A layer is needed between a plastic reel barrel and the 1 km of glass fibre wound on it. The barrel is ABS, 79 mm in radius at the flanges and 78.5 mm at mid-width. The flanges stand 94.6 mm apart.

Bare coated fibre, 0.25 mm thick, is wound directly on this layer at 0.3 to 0.7 N of tension. It must not meet a step or a hard edge, and must not bend tighter than 70 mm radius.

The reel is used from -10 to +50 °C. Between 20 and -10 °C the barrel's radius shrinks by 0.2 mm and the glass hardly at all, so the layer has to make up the difference. The fibre covers it for good. 20,000 reels a year, one layer each.

Something soft has to follow the barrel as it shrinks away from the glass. I use 2 mm PE foam with an adhesive back: the winding tension compresses it a little, and it springs back as the barrel cools. Whether it recovers enough in the cold must be tested on a wound reel.

It is a plain strip, cut with a steel-rule die, 94.6 mm wide to fill the space between the flanges and 492 mm long. It goes once round the barrel, which measures 493.2 mm round at mid-width and 496.4 mm at the flanges.

The strip in the model covers 359° and leaves a gap of about 1.4 mm at the seam. The real strip has straight ends and the barrel a slight waist, so the gap at the glued face grows from about 1.2 mm at mid-width to 4.4 mm at the flanges. The taut fibre bridges it: even over 10 mm it would sink by less than 0.2 mm. An overlap would lift the fibre by 2 mm at one place, so the length errs on the short side.

The model, in OpenSCAD:

```openscad
// Pad.

$fn = 360;

DRAFT = 0.6;
SLOPE = tan(DRAFT);
FLANGE_IN = 47.5;
BARREL_R = 79;
MELT = 0.4;
PAD_R = BARREL_R - FLANGE_IN * SLOPE / 2;
PAD_T = 2;
PAD_W = 2 * FLANGE_IN - MELT;
PAD_ANGLE = 359;  // its ends never overlap

module pad() {
    rotate_extrude(angle = PAD_ANGLE)
        translate([PAD_R, -PAD_W / 2])
            square([PAD_T, PAD_W]);
}

pad();
```
